We need 90 narrow heater blocks a year. Each one plays a 120 W component on a water-glycol cooled test plate and runs at up to 80 °C.

Measure from the centre of the base, with y towards the back:
- Heated footprint: 16 mm in x by 48 mm in y, on thermal grease.
- Two M4 pan screws into the plate at y ±30.5, x 0; heads 8 mm across and 3.1 high.
- One cartridge heater, 7.96 mm across and 40 long, leads leaving at the front. It must slide out with the block still screwed down.
- An M3 x 4 set screw, reached from the right, holds the heater by its lead end.
- A 1 mm thermocouple reads the block's own temperature; its wire leaves over the top.

Behind the block, other parts begin at y 55; the plate's front edge is at y −60.

The heater and both screws share one centre line, and that settles the shape. The screws sit on low tabs, 3 mm thick and 74 mm over all, so their heads end 6.1 mm up. With the bore's centre at 10.5 mm its underside is at 6.5, and the heater slides out over the front head.

I mill the block from 6061-T6 bar, 16 mm high, and tumble it. The 8 mm bore leaves 4 mm of wall on each side and is reamed H7, so the grease film stays thin. It is 41 mm deep, with a 5 mm vent on through the back for air, grease and a punch.

The set screw's thread enters the right side 4 mm from the front face, where it bears on the heater's cold end. A 4 mm screw just fills that wall. The thermocouple well, 1.5 mm across and 8 deep, goes in from the top near the back, beyond the end of the bore and beside the vent.

The model, in CadQuery:

```python
"""Small block."""

import cadquery as cq

SCREW_CLEAR = 4.5
BLOCK_W, BLOCK_H = 48, 16
SMALL_L = 16
TAB_SPAN, TAB_T, TAB_PITCH = 74, 3, 61  # a heater slides out over the head of the tab's screw
WELL_D, WELL_DEPTH, WELL_AT = 1.5, 8, (-5, 20)  # takes the thermocouple into the block from the top
HEATER_D = 8
HEATER_Z = 10.5
BORE_DEPTH, VENT_D, DRILL_POINT = 41, 5, 140  # the vent lets air and grease out, and a punch in
LOCK_D = 3
SET_INSET = 4
ON_BASE = (True, True, False)

block = (
    cq.Workplane("XY")
    .box(SMALL_L, BLOCK_W, BLOCK_H, centered=ON_BASE)
    .union(cq.Workplane("XY").box(SMALL_L, TAB_SPAN, TAB_T, centered=ON_BASE))
    .copyWorkplane(cq.Workplane("XY", origin=(0, 0, TAB_T)))
    .rarray(1, TAB_PITCH, 1, 2)
    .hole(SCREW_CLEAR)
    .copyWorkplane(cq.Workplane("XZ", origin=(0, -BLOCK_W / 2, HEATER_Z)))
    .hole(HEATER_D, BORE_DEPTH)
    .copyWorkplane(cq.Workplane("XZ", origin=(0, BORE_DEPTH - BLOCK_W / 2, HEATER_Z)))
    .cskHole(VENT_D, HEATER_D, DRILL_POINT, BLOCK_W - BORE_DEPTH)
    .copyWorkplane(cq.Workplane("YZ", origin=(SMALL_L / 2, SET_INSET - BLOCK_W / 2, HEATER_Z)))
    .hole(LOCK_D, SMALL_L / 2)
    .copyWorkplane(cq.Workplane("XY", origin=(*WELL_AT, BLOCK_H)))
    .hole(WELL_D, WELL_DEPTH)
)

result = block
```
